The outer half of a closed battery holder on a children's toy, 200,000 a year. Take the seam with the lid as z = 0 and the middle of the 68 × 19 mm seam as x = y = 0. An AA cell (14.5 × 50.5 mm at most) lies along x at z = 3, plus end at x = -21.3, between contact plates of 10 × 10.2 × 0.4 mm backed at x = -22.1 and 32.6, each with a 0.4 mm pip toward the cell and a 0.25 mm barb on either side; a reversed cell must not make contact. A 5 × 10 × 5.5 mm slide switch sits at x = -29.2, y = -1, its 3 mm knob outward with 2 mm of travel. Two 1.2 mm leads leave the upper end (-x) at y = -6.8. The lid has a 5.5 × 3.2 mm tongue there with a 2.5 × 1.7 mm window, and hooks at y = ±7.15 below, with 1 mm toes at z = 1.4; it engages by a 1.3 mm slide. A countersunk 2 × 16 screw at x = -24.3, y = -2.5 enters the lid's boss at z = 1.

This many locating features in one piece call for injection moulding. ABS is stiff and tough enough at a 1.1 mm wall. The case is 11.5 mm deep, which just clears the cell.

- **Contacts:** slotted guides, 7 mm high, hold each plate. Their lips leave a 7.2 mm gap: the cell's nub passes, but a reversed cell's flat end stops 0.6 mm short.
- **Lid joint:** a 2.2 × 1.4 mm peg on a rib enters the tongue's window, and two windows in the lower end take the toes. Both engage by sliding, so nothing flexes.
- **Screw:** a countersunk post reaches down to the lid's boss. The screw locks the slide and is driven from outside.
- **Switch:** two stops, the post and the peg's rib box it in under a 3.8 × 5.8 mm opening.
- **Leads:** the slot narrows inside to 1.0 mm and pinches them.

One slide in the mould forms the hook windows, another the openings at the upper end.

The part in build123d (millimetres):

```python
"""Holder case. Here z = 0 is the lid's outer face, so the seam lies at z = 5.5; x and y are the brief's."""

from functools import cache
from build123d import *

ON_BASE = (Align.CENTER, Align.CENTER, Align.MIN)
CORE_DRAFT = 0.6
HOLDER_L, HOLDER_W, HOLDER_T, LID_T, HOLDER_WALL = 68, 19, 17, 5.5, 1.1
HOLDER_BLEND, HOLDER_EDGE, DRAFT, PLAY = 2, 0.6, 1, 0.15
TONGUE_W, TONGUE_H, PEG_W, PEG_H = 5.5, 3.2, 2.2, 1.4
LEAD_SLOT_W, LEAD_SLOT_L, LEAD_Y, RED_LEAD_Z, BLACK_LEAD_Z = 1.8, 4.2, -6.8, 9.3, 10.7
LEAD_PINCH = 0.2  # the slot's inner half grips both leads
WELL_X = -24.3
WELL_Y = -2.5
SCREW_HEAD_D = 3.8
SCREW_HOLE = 2.2
POST_D = 4
LID_BOSS_Z = 6.5
HOOK_Y = 7.15
HOOK_W = 2
HOOK_H = 3.2
TOE_AT = 1.3
PEG_RIB_W, PEG_RIB_T = 3, 0.9
PLUS_X = -22.1
PLATE_W = 10
PLATE_T = 0.4
GUIDE_T, GUIDE_H, GUIDE_LIP = 1, 7, 1.4  # the guide's lips keep a reversed cell off the plus plate
SWITCH_X = -29.2
SWITCH_Y = -1
SWITCH_BODY = (5, 10, 5.5)
KNOB_W = 3
SWITCH_TRAVEL = 2
SWITCH_PLAY = 0.25
SWITCH_STOP_H = 3
LEAD_D = 1.2
FLOOR_Z = HOLDER_T - HOLDER_WALL
END_X = HOLDER_L / 2 - HOLDER_WALL
MINUS_X = END_X - 0.3


def holder_half(way, inset=0):
    """The case (way 1) or the lid (way -1) as a solid that tapers from the seam; with an inset, the room inside it."""
    depth = (HOLDER_T - LID_T if way > 0 else LID_T) - inset
    with BuildPart() as half:
        with BuildSketch(Plane.XY.offset(LID_T)):
            Rectangle(HOLDER_L - 2 * inset, HOLDER_W - 2 * inset)
        extrude(amount=way * depth, taper=DRAFT)
        fillet(half.edges().group_by(Axis.Z)[-1 if way > 0 else 0].filter_by(Axis.X), HOLDER_BLEND - inset)
        fillet([edge for edge in half.edges() if abs(edge.center().X) > HOLDER_L / 4 and abs(edge.center().Z - LID_T) > 1], 0.3 if inset else HOLDER_EDGE)
    return half.part


def plate_places():
    """Where each contact plate's back lies, and the way that it faces."""
    return ((PLUS_X, 1), (MINUS_X, -1))


def through_top(z, width, height, lean=90, inner=-END_X):
    """An opening's room in the holder's top wall, from outside to a depth; it narrows from z toward the case's floor."""
    with BuildPart() as room:
        with BuildSketch(Plane.YZ.offset(inner)):
            with Locations((0, z)):
                Trapezoid(width, height, lean, align=(Align.CENTER, Align.MIN))
        extrude(amount=-HOLDER_WALL - 1)
    return room.part


def tongue_notch():
    return through_top(LID_T, TONGUE_W + 2 * PLAY, TONGUE_H + PLAY, 87, inner=0.1 - END_X)


def lead_slot():
    with BuildPart() as slot:
        for inner, width in ((-END_X - HOLDER_WALL / 2, LEAD_SLOT_W), (0.3 - END_X, LEAD_D - LEAD_PINCH)):
            with BuildSketch(Plane.YZ.offset(inner)):
                with Locations((LEAD_Y, (RED_LEAD_Z + BLACK_LEAD_Z) / 2)):
                    SlotOverall(LEAD_SLOT_L - LEAD_SLOT_W + width, width, rotation=90)
            extrude(amount=-HOLDER_WALL - 1)
    return slot.part


def hook_windows():
    with BuildPart() as windows:
        with Locations(*[(END_X - 0.5, way * HOOK_Y, LID_T + TOE_AT) for way in (1, -1)]):
            Box(HOLDER_WALL + 2, HOOK_W + 2 * PLAY, HOOK_H - TOE_AT + PLAY, align=(Align.MIN, Align.CENTER, Align.MIN))
    return windows.part


def screw_hole():
    """Through the case's post, and countersunk for the head."""
    sink = (SCREW_HEAD_D - SCREW_HOLE) / 2 + 0.2
    with BuildPart() as hole:
        with BuildSketch(Plane.XZ):
            Polygon((0, LID_BOSS_Z), (SCREW_HOLE / 2 + 0.1, LID_BOSS_Z), (SCREW_HOLE / 2, HOLDER_T - sink), (SCREW_HOLE / 2 + sink, HOLDER_T), (0, HOLDER_T), align=None)
        revolve(axis=Axis.Z)
    return hole.part


@cache
def make_case():
    slot = PLATE_W + PLAY
    with BuildPart() as case:
        add(holder_half(1))
        add(holder_half(1, HOLDER_WALL), mode=Mode.SUBTRACT)
        with BuildSketch(Plane.XY.offset(FLOOR_Z)):
            for x, way in plate_places():  # a slotted guide for each contact plate
                with Locations((x + way * PLATE_T / 2, 0)):
                    Rectangle(PLATE_T + 2 * GUIDE_T, slot + 2 * GUIDE_T)
                    Rectangle(PLATE_T, slot, mode=Mode.SUBTRACT)
                with Locations((x + way * (PLATE_T + GUIDE_T), 0)):
                    Rectangle(2 * GUIDE_T + 0.2, PLATE_W - 2 * GUIDE_LIP, mode=Mode.SUBTRACT)
        extrude(amount=-GUIDE_H, taper=CORE_DRAFT)
        with BuildSketch(Plane.XY.offset(FLOOR_Z)):
            with Locations((0.1 - END_X + PEG_RIB_T, 0)):  # the rib that carries the peg
                Rectangle(PEG_RIB_T + 0.6, PEG_RIB_W, align=(Align.MAX, Align.CENTER))
        extrude(amount=LID_T - FLOOR_Z, taper=CORE_DRAFT)
        with BuildSketch(Plane.XY.offset(FLOOR_Z)):  # the switch lies between that rib, the post and two stops
            with Locations(*[(-END_X - 0.2, SWITCH_Y + way * (SWITCH_BODY[1] / 2 + SWITCH_PLAY + GUIDE_T / 2)) for way in (1, -1)]):
                Rectangle(SWITCH_X + END_X + 1, GUIDE_T, align=(Align.MIN, Align.CENTER))
        extrude(amount=-SWITCH_STOP_H, taper=CORE_DRAFT)
        with Locations((WELL_X, WELL_Y, LID_BOSS_Z)):
            Cone(POST_D / 2, POST_D / 2 + 0.1, FLOOR_Z - LID_BOSS_Z, align=ON_BASE)
        with Locations((WELL_X, WELL_Y)):
            add(screw_hole(), mode=Mode.SUBTRACT)
        with Locations((SWITCH_X, SWITCH_Y, HOLDER_T)):
            Box(KNOB_W + 2 * (SWITCH_PLAY + PLAY), KNOB_W + SWITCH_TRAVEL + 2 * (SWITCH_PLAY + PLAY), 2 * HOLDER_WALL, mode=Mode.SUBTRACT)
        add([tongue_notch(), lead_slot(), hook_windows()], mode=Mode.SUBTRACT)
        with BuildSketch(Plane.YZ.offset(0.3 - END_X)):  # the peg in the tongue's window
            with Locations((0, LID_T + PEG_H / 2)):
                Rectangle(PEG_W, PEG_H)
        extrude(amount=-HOLDER_WALL - 0.25)
        chamfer(case.faces(Select.LAST).sort_by(Axis.X)[0].edges(), 0.2)
    return case.part


result = make_case()
```
